Late in a servo's gear train, this wheel takes 0.17 N m at stall and passes it to the steel pinion on which it is pressed. That pinion's seat has eleven serrations, is 3.08 mm across and 2.45 mm long, and enters from below. The driving pinion has nine teeth, module 0.3, 25° pressure angle and a profile shift of +0.4, on an axis 5.4 mm away. Seen from the top face of the output gear that turns underneath, the case above starts at 2.85 mm; the output shaft's neck leaves 4.4 mm of radius. Play in this mesh can be felt at the output. It runs greased, and 30,000 a year are wanted.

At a pitch radius of 4.05 mm, 0.17 N m puts 42 N on the teeth. That rules out plastic, and brass runs well against a steel pinion. With the whole load at the tip, a tooth 0.50 mm thick at the root and 2.4 mm wide bends at about 225 MPa, against a yield near 310. A face of 1.7 mm would already pass that yield, so I use most of the 2.85 mm of height and keep the rest for gaps.

Twenty-seven teeth with a shift of −0.4 match the pinion and the 5.4 mm centres. The tip radius is 4.23 mm, which passes the shaft's neck by 0.17 mm. The teeth are thinned by only 0.04 mm, because this play shows at the output.

The blank is turned and reamed from bar, then hobbed. The 3 mm bore is 0.08 mm tight, so the serrations bite, and it is chamfered where the seat enters.

CAD program (CadQuery, mm):

```python
"""Wheel 4, drawn upside down: z = 0 is its top face in the servo, and the pinion's seat enters at z = 2.4."""

import math
import cadquery as cq


class Gear:
    """Involute spur teeth, 2.25 modules deep. 25 degrees keeps the small pinions free of undercut, and gives the brass wheels their root."""

    def __init__(self, module, teeth, shift, backlash=0.01, pressure_angle=25):
        self.module = module
        self.teeth = teeth
        self.shift = shift
        self.backlash = backlash
        self.pressure_angle = pressure_angle

    @property
    def pitch_r(self):
        return self.module * self.teeth / 2

    @property
    def tip_r(self):
        return self.pitch_r + self.module * (1 + self.shift)

    @property
    def root_r(self):
        return self.pitch_r - self.module * (1.25 - self.shift)


MODULE = 0.3
WHEEL_4 = Gear(MODULE, 27, -0.4, backlash=0.04)
EDGE = 0.1

wheel_w = 2.4
wheel_bore = 3


def polar(r, degrees):
    return r * math.cos(math.radians(degrees)), r * math.sin(math.radians(degrees))


def toothed(gear):
    """The outline of a gear, with a tooth on +x. The roots are round."""
    root_r, tip_r = gear.root_r, gear.tip_r
    pressure = math.radians(gear.pressure_angle)
    base_r = gear.pitch_r * math.cos(pressure)
    thickness = gear.module * (math.pi / 2 + 2 * gear.shift * math.tan(pressure)) - gear.backlash

    def half_angle(r):
        roll = math.acos(min(base_r / r, 1))
        return math.degrees(thickness / (2 * gear.pitch_r) + math.tan(pressure) - pressure - math.tan(roll) + roll)

    foot_r = root_r + gear.module / 4
    radii = [foot_r + (tip_r - foot_r) * k / 5 for k in range(6)]
    step = 360 / gear.teeth
    outline = cq.Workplane("XY").moveTo(*polar(foot_r, -half_angle(foot_r)))
    for middle in (k * step for k in range(gear.teeth)):
        rising = [polar(r, middle - half_angle(r)) for r in radii]
        falling = [polar(r, middle + half_angle(r)) for r in reversed(radii)]
        outline = (
            outline.spline(rising[1:], includeCurrent=True)
            .threePointArc(polar(tip_r, middle), falling[0])
            .spline(falling[1:], includeCurrent=True)
            .threePointArc(polar(root_r, middle + step / 2), polar(foot_r, middle + step - half_angle(foot_r)))
        )
    return outline.close()


# Chamfered where the pinion enters
result = (
    toothed(WHEEL_4)
    .extrude(wheel_w)
    .faces(">Z")
    .workplane(origin=(0, 0, 0))
    .cskHole(wheel_bore, wheel_bore + 2 * EDGE, 90)
)
```
